- The fixed barrel of a small tailstock: it guides a sliding quill and takes its thrust.
- Datum: front mouth, measured backward along the axis.
- Quill: 10.98 mm in diameter, 47.3 mm long behind its head, 30 mm stroke.
- A split block with a 15 mm bore grips the barrel from 5.5 to 33.5 mm.
- An M3 guide screw enters from above at 3.2 mm and reaches into the quill's groove.
- A feed screw leaves at the rear through a flanged bush: 7.98 mm body, 1.9 mm long; 10.4 mm flange, 1 mm thick.
- The handwheel's hub has a 13.5 mm recess from 45.2 to 51.2 mm. A washer and its play need the last 0.7 mm.
- Loads: 150 N rearward from the feed screw, 207 N across at the mouth.
- 1,200 a year; wood dust.

The quill wants as much guide length as the barrel can give, so I run the barrel on into the handwheel's recess. The body is 14.98 mm for 44.5 mm, then a 13.2 mm spigot goes on for 6 mm.

The far end stays closed by a 2 mm wall with an 8 mm hole. The bush's flange bears on that wall, so 150 N passes straight into the barrel with no fastener in between. On the ring between 8.6 and 10.4 mm that is about 6 MPa.

The bore is reamed to 11 mm and the reamer stops 0.5 mm short of the floor. The last bit stays at 10.8 mm, which still clears the 10.4 mm flange.

The 2 mm side wall gives the M3 guide screw about four threads, enough for a screw that keys and locks the quill and, at the groove's end, stops it at full stroke. There 150 N pushes sideways on the screw, 1.6 mm from the middle of the wall, and presses the thread with about 145 MPa at most; the steel yields near 400 MPa.

Free-cutting steel turns, drills and reams cleanly. Chrome outside keeps off rust.

The part in build123d (millimetres):

```python
"""Sleeve. z = 0 is the front mouth and Z runs backward; X points up, toward the guide screw."""

import math
from build123d import *

EDGE = 0.3                      # broken edge
SLEEVE_D = 15
SLEEVE_PLAY = 0.02
SLEEVE_BORE = 11
SLEEVE_L = 44.5
SPIGOT_D, SPIGOT_L = 13.2, 6                                # the sleeve runs on inside the handwheel's hub
END_WALL, BUSH_SEAT_D = 2, 8                                # its closed end takes the quill's thrust
SLEEVE_END = SLEEVE_L + SPIGOT_L
SLEEVE_FLOOR = SLEEVE_END - END_WALL
GUIDE_SCREW = 3
GUIDE_SCREW_Z = 3.2


def polar(radius, degrees):
    return radius * math.cos(math.radians(degrees)), radius * math.sin(math.radians(degrees))


def rod(d, z0, z1, c0=EDGE, c1=EDGE):
    """The outside of a cylinder with a chamfer at each end; negative chamfers suit a bore."""
    return [(d - 2 * c0, z0)] * bool(c0) + [(d, z0 + abs(c0)), (d, z1 - abs(c1))] + [(d - 2 * c1, z1)] * bool(c1)


def bore(d, z0, z1, c0=EDGE, c1=EDGE):
    return rod(d, z0, z1, -c0, -c1)


def half_section(outside, inside=None):
    """The sketch that is revolved about Z. Both profiles run toward +Z."""
    inside = inside or [(0, outside[0][1]), (0, outside[-1][1])]
    points = outside + inside[::-1] + outside[:1]
    with BuildSketch(Plane.XZ) as section:
        with BuildLine():
            for a, b in zip(points, points[1:]):
                start, end = (a[0] / 2, a[1]), (b[0] / 2, b[1])
                if len(b) > 2:
                    RadiusArc(start, end, b[2])
                elif math.dist(start, end) > 1e-6:
                    Line(start, end)
        make_face()
    return section.sketch


def radial(radius, z, degrees=0):
    """A plane on a round piece's side, facing outward."""
    return Plane(origin=(*polar(radius, degrees), z), x_dir=(0, 0, 1), z_dir=(*polar(1, degrees), 0))


REAMED_END, REAMER_STOCK = SLEEVE_FLOOR - 0.5, 0.2          # the reamer stops short of the floor, beside the bush's flange
SLEEVE_OUTSIDE = rod(SLEEVE_D - SLEEVE_PLAY, 0, SLEEVE_L) + rod(SPIGOT_D, SLEEVE_L, SLEEVE_END, 0, EDGE)
SLEEVE_INSIDE = [*bore(SLEEVE_BORE, 0, REAMED_END, EDGE, 0), *bore(SLEEVE_BORE - REAMER_STOCK, REAMED_END, SLEEVE_FLOOR, 0, 0),
                 *bore(BUSH_SEAT_D, SLEEVE_FLOOR, SLEEVE_END, EDGE, 0)]

with BuildPart() as part:
    revolve(half_section(SLEEVE_OUTSIDE, SLEEVE_INSIDE), Axis.Z)
    with Locations(radial(0, GUIDE_SCREW_Z)):
        Cylinder(GUIDE_SCREW / 2, SLEEVE_D, align=(Align.CENTER, Align.CENTER, Align.MIN), mode=Mode.SUBTRACT)

result = part.part
```
